The body holds the gears and valves of a construction machine's hydraulic fan motor. Datum, in mm: drive-gear axis at the flange joint; x to idler, y to inlet, z out along shaft.

- Gears between blocks chamfered 0.6: Ø37.94 at x 0 and 32, floor z -65.2. Inlet and outlet oil reach both blocks' backs.
- Flange: 65x2 O-ring; Ø6 dowels x 16, y ±34; M10 screws y ±30, x -13.5 from front, 43.5 from rear; 104 kN clamp.
- ISO 1179 ports, x 16, z -32.6: G1/2 seat y 42.9, G3/4 y -42.9.
- Valves, z -76.5: M10x1 relief seat x 25, collar Ø13.5 at y 4.5, from outlet side; Ø14.04 press-fit check seat x 7, y -3 to 6, from inlet side; M16x1.5 plugs, heads at y ±39.4.
- 180 bar for 200,000 cycles, 250 bar peaks; oil -20 to 90 °C; grit outside.
- Under 1.5 kg; 4,000 yearly.

The body must hold 250 bar and weigh under 1.5 kg, so it is sawn from extruded 6061-T6, milled, bored and painted. Cast iron would weigh about 3 kg. The profile supplies the screw lobes and port pads. A blind pocket needs no rear cover, and the 24.8 mm closed end holds both valves.

- **Galleries:** two 13 mm drillings, 81 mm deep, link the ports to the blocks' backs and cut into both valve bores. Each valve seats between them.
- **Pocket floor:** pressure bends the long walls about it. Scoops beside the galleries give the wall an R2 foot. Elsewhere the corner is R0.5, to clear the blocks' chamfers. I estimate 260 MPa there at 180 bar and local yielding at 250, to be tested.
- **Joint:** the groove's outer edge encloses 3,563 mm². At 25 MPa that is 89 kN, below the 104 kN clamp.
- **Front screws:** their threads start 12 mm down, which gives the screws length to stretch.

The model, in CadQuery:

```python
"""Body."""

import cadquery as cq
from math import acos, cos, degrees, radians, sin, sqrt, tan

CENTRES = 32
BORE_D = 38
MESH_X = CENTRES / 2
AXES = [(0, 0), (CENTRES, 0)]
BODY_L, BODY_R, BODY_X = 90, 49.5, 15
SCREW_DX, SCREW_Y, LOBE_R, LOBE_BLEND = 28.5, 30, 10, 20
PAD_Y, PAD_W, PAD_EDGE_R, PAD_FOOT_R = 43.4, 47, 1.5, 2.2
NEAR_SCREWS = [(BODY_X - SCREW_DX, s * SCREW_Y) for s in (1, -1)]
FAR_SCREWS = [(BODY_X + SCREW_DX, s * SCREW_Y) for s in (1, -1)]
POCKET_DEPTH, POCKET_ROOT_R, POCKET_LEAD = 65.2, 0.5, 0.25
SCOOP_D, SCOOP_ROOT_R = 16, 2
SCOOPS = [(12.6, 38), (-11, 12)]  # y and straight length, on the inlet and the outlet side
GEAR_Z = -POCKET_DEPTH / 2
RING_R = 23.5
RING_GROOVE_W = 3
RING_GROOVE_DEPTH = 1.6
SCREW_D, SCREW_PITCH, SCREW_TAP_DEPTH, SCREW_DRILL_DEPTH = 10, 1.5, 38, 42
SCREW_HOLE, SCREW_FREE = 10.5, 12  # the near threads start this deep, so that their screws have length to stretch
FAR_SINK_D, FAR_SINK = 16.5, 9.5  # the far screws enter from the rear, where their heads have room
DOWELS = [(MESH_X, s * 34) for s in (1, -1)]
DOWEL_D = 6
DOWEL_DEPTH = 9
DOWEL_DRILL = DOWEL_D - 0.2
POINT_ANGLE = 140
INLET = dict(seat=34, d=20.955, pitch=1.814, depth=15, drill=19, passage=15)  # G1/2
OUTLET = dict(seat=42, d=26.441, pitch=1.814, depth=16.5, drill=24.5, passage=20)  # G3/4
PORT_SEAT_DEPTH, PORT_TAP_LEAD, PORT_RUN_OUT, PORT_DEPTH = 0.5, 2.8, 2.8, 34
GALLERY_D, GALLERY_Y, GALLERY_DEPTH = 13, 14, 81
VALVE_Z, VALVE_DX, CHAMBER_D = -76.5, 9, 14.5
RELIEF_X, CHECK_X = MESH_X + VALVE_DX, MESH_X - VALVE_DX
PLUG_D = 16
PLUG_NECK_L = 2.8
PLUG_SINK_D, PLUG_SINK, PLUG_RING_D, PLUG_TAP_DEPTH = 22, 4, 17.4, 14
LEAD, LEAD_ANGLE = 0.5, 30  # lead-in of the bores that seals enter
PLUG_Y = PAD_Y - PLUG_SINK
SEAT_Y = 4.5
SEAT_D = 10
SEAT_PITCH = 1
SEAT_TAP_DEPTH = 29
SEAT_DRILL_DEPTH = 31
SEAT_NECK_L = 15
RELIEF_FEED_D = 11
BALL_SEAT_Y = 6
CHECK_SEAT_D = 14
CHECK_SEAT_L = 9
CHECK_FEED_D, CHECK_FEED_END = 12, GALLERY_Y + 6


def polar(r, angle):
    return cq.Vector(r * cos(radians(angle)), r * sin(radians(angle)))


def point_length(d, angle=POINT_ANGLE):
    return d / 2 / tan(radians(angle / 2))


def turned(outline):
    """A solid of revolution about Z from (diameter, z) corners."""
    return cq.Workplane("XZ").polyline([(d / 2, z) for d, z in outline]).close().revolve(360, (0, 0, 0), (0, 1, 0))


def drilling(*steps, point=POINT_ANGLE):
    """A stepped hole down from z = 0, as (diameter, depth) steps; the last ends in a drill's point."""
    outline, top = [(0, 0)], 0
    for d, depth in steps:
        outline += [(d, -top), (d, -depth)]
        top = depth
    return turned(outline + [(0, -top - point_length(d, point))])


def lead_in(d, lead=LEAD):
    depth = lead / tan(radians(LEAD_ANGLE))
    return turned([(0, 0), (d + 2 * lead, 0), (d, -depth), (0, -depth)])


def on_pad(side, x, z, y=PAD_Y):
    """A place with its Z out of the inlet pad (side 1) or the outlet pad (side -1)."""
    return cq.Location(cq.Plane(origin=(x, side * y, z), xDir=(1, 0, 0), normal=(0, side, 0)))


def body_section():
    """Each quarter runs from the round end through a blend and a screw lobe up to the pad."""
    reach, a, b = sqrt(SCREW_DX**2 + SCREW_Y**2), BODY_R + LOBE_BLEND, LOBE_R + LOBE_BLEND
    turn = degrees(acos(SCREW_DX / reach) - acos((a**2 + reach**2 - b**2) / (2 * a * reach)))
    lobe, blend = cq.Vector(SCREW_DX, SCREW_Y), polar(a, turn)
    rise, radii = PAD_Y - SCREW_Y - LOBE_R, PAD_FOOT_R + PAD_EDGE_R
    top = cq.Vector(PAD_W / 2 - PAD_EDGE_R, PAD_Y)
    foot = top + cq.Vector(sqrt(radii**2 - (radii - rise) ** 2), -rise)
    corners = [
        polar(BODY_R, turn),
        lobe + (blend - lobe) * (LOBE_R / b),
        lobe + cq.Vector(0, LOBE_R),
        foot,
        foot + (top - foot) * (PAD_FOOT_R / radii),
        top,
    ]
    arcs = [LOBE_BLEND, -LOBE_R, 0, PAD_FOOT_R, -PAD_EDGE_R]  # between the corners; 0 is a straight line
    up = list(zip(corners, [-BODY_R] + arcs))
    down = list(zip(corners[::-1], [0] + arcs[::-1]))

    section = cq.Workplane("XY", origin=(BODY_X, 0, 0)).moveTo(corners[0].x, -corners[0].y)
    for quarter, sx, sy in [(up, 1, 1), (down, -1, 1), (up, -1, -1), (down, 1, -1)]:
        for p, r in quarter:
            x, y = sx * p.x, sy * p.y
            section = section.radiusArc((x, y), r) if r else section.lineTo(x, y)
    return section.close()


def port(seat, d, depth, drill, passage, **_):
    floor = PORT_SEAT_DEPTH + depth + PORT_TAP_LEAD
    return drilling((seat, PORT_SEAT_DEPTH), (d, floor), (drill, floor + PORT_RUN_OUT)).union(drilling((passage, PORT_DEPTH)))


PLUG_BORE = [(PLUG_SINK_D, PLUG_SINK), (PLUG_RING_D, PLUG_SINK + PLUG_NECK_L), (PLUG_D, PLUG_SINK + PLUG_TAP_DEPTH)]


def gear_bore():
    return (
        cq.Workplane("XY")
        .circle(BORE_D / 2)
        .extrude(-POCKET_DEPTH)
        .faces("<Z")
        .edges()
        .fillet(POCKET_ROOT_R)
        .union(lead_in(BORE_D, POCKET_LEAD))
    )


def scoop(y, length):
    """It cuts back the ridges between the gear bores and a gallery, and rounds the foot of the wall where the pressure bends it most."""
    return (
        cq.Workplane("XY", origin=(MESH_X, y, 0))
        .slot2D(length + SCOOP_D, SCOOP_D)
        .extrude(-POCKET_DEPTH)
        .faces("<Z")
        .edges()
        .fillet(SCOOP_ROOT_R)
    )


body = body_section().extrude(-BODY_L)

# gear pocket, with a gallery along each side of the mesh
for x, y in AXES:
    body = body.cut(gear_bore().translate((x, y, 0)))
for y in (GALLERY_Y, -GALLERY_Y):
    body = body.cut(drilling((GALLERY_D, GALLERY_DEPTH)).translate((MESH_X, y, 0)))
for size in SCOOPS:
    body = body.cut(scoop(*size))

# joint face: O-ring groove, screws, dowels
groove = (
    cq.Workplane("XY", origin=(MESH_X, 0, 0))
    .slot2D(CENTRES + 2 * RING_R + RING_GROOVE_W, 2 * RING_R + RING_GROOVE_W)
    .slot2D(CENTRES + 2 * RING_R - RING_GROOVE_W, 2 * RING_R - RING_GROOVE_W)
    .extrude(-RING_GROOVE_DEPTH)
)
body = body.cut(groove)
for x, y in NEAR_SCREWS:
    screw = drilling((SCREW_HOLE, SCREW_FREE), (SCREW_D, SCREW_TAP_DEPTH), (SCREW_D - SCREW_PITCH, SCREW_DRILL_DEPTH))
    body = body.cut(screw.translate((x, y, 0)))
body = (
    body.faces("<Z")
    .workplane(origin=(0, 0, 0))
    .pushPoints(FAR_SCREWS)
    .cboreHole(SCREW_HOLE, FAR_SINK_D, FAR_SINK)
)
for x, y in DOWELS:
    body = body.cut(drilling((DOWEL_D, DOWEL_DEPTH), (DOWEL_DRILL, DOWEL_DEPTH + 1)).translate((x, y, 0)))

# ports
body = body.cut(port(**INLET).val().moved(on_pad(1, MESH_X, GEAR_Z)))
body = body.cut(port(**OUTLET).val().moved(on_pad(-1, MESH_X, GEAR_Z)))

# relief valve from the outlet pad, check valve from the inlet pad
floor, edge = PAD_Y + SEAT_Y, PAD_Y - BALL_SEAT_Y
relief = drilling(*PLUG_BORE, (CHAMBER_D, floor), (RELIEF_FEED_D, floor + SEAT_NECK_L), (SEAT_D, floor + SEAT_TAP_DEPTH),
                  (SEAT_D - SEAT_PITCH, floor + SEAT_DRILL_DEPTH))
check = drilling(*PLUG_BORE, (CHAMBER_D, edge), (CHECK_SEAT_D, edge + CHECK_SEAT_L), (CHECK_FEED_D, PAD_Y + CHECK_FEED_END))
for side, x, valve in [(-1, RELIEF_X, relief), (1, CHECK_X, check)]:
    body = body.cut(valve.val().moved(on_pad(side, x, VALVE_Z)))
    body = body.cut(lead_in(PLUG_RING_D).val().moved(on_pad(side, x, VALVE_Z, PLUG_Y)))

result = body
```
